A coloured lamp on the circuit board of a small flying toy has to show on top of the body. This part carries its light there. Heights are measured from the lower face of a collar inside the body's lid.

- The collar has a 3.95 mm bore, which runs up and opens at the top of the lid at +2.3 mm.
- Below the collar the space round the part is free to 4 mm radius.
- The board's top is at −8.2 mm. The lamp sits on it, centred under the bore; stay 1.2 mm or more above the board.
- The part goes in from below before the lid is fitted, and must never come out upward, even after falls of 1.5 m.
- The light should be seen from a slant as well as from above.
- Indoor use; 300,000 a year.

Clear polycarbonate carries the light and stands the falls. A polished injection mould gives the finish without later work.

The shaft is 3.8 mm across, 0.15 mm less than the bore, which leaves room for glue. A flange 5.2 mm across and 1 mm thick bears on the collar from below. It cannot pass the bore, so the lens stays in even if the glue lets go.

Below the flange the pipe narrows from 3.4 to 3.0 mm and ends at −6.9 mm, 1.3 mm above the board. That brings it close to the lamp and gives the mould draft. The top is domed and ends at +2.9 mm, 0.6 mm proud of the lid, so that light also leaves sideways. The mould parts at the flange, which keeps the parting line off the visible end.

The part in FreeCAD (millimetres):

```python
"""Lamp lens. A light pipe from the board's lamp to the top of the crown."""

import math

import FreeCAD as App
import Part
from FreeCAD import Vector

CROWN_TOP = 25.6
LENS_D, LENS_TOP = 3.8, 26.2
COLLAR_Z, LENS_FLANGE, LENS_FLANGE_T, LENS_FOOT = 23.3, 5.2, 1, 16.4  # trapped between collar and lamp

r, flange = LENS_D / 2, LENS_FLANGE / 2
top, foot = LENS_TOP - COLLAR_Z, LENS_FOOT - COLLAR_Z
shoulder = CROWN_TOP - COLLAR_Z - 0.3

# the dome is centred on the axis
rise = top - shoulder
dome_r = (r**2 + rise**2) / (2 * rise)
half = math.asin(r / dome_r) / 2
dome_mid = Vector(dome_r * math.sin(half), 0, top - dome_r + dome_r * math.cos(half))

outline = Part.makePolygon([
    Vector(0, 0, top),
    Vector(0, 0, foot),
    Vector(r - 0.4, 0, foot),
    Vector(r - 0.2, 0, -LENS_FLANGE_T),
    Vector(flange, 0, -LENS_FLANGE_T),
    Vector(flange, 0, 0),
    Vector(r, 0, 0),
    Vector(r, 0, shoulder),
])
dome = Part.Arc(Vector(r, 0, shoulder), dome_mid, Vector(0, 0, top)).toShape()
profile = Part.Face(Part.Wire(outline.Edges + [dome]))
lens = profile.revolve(Vector(0, 0, 0), Vector(0, 0, 1), 360)

result = lens
Part.show(result)
```
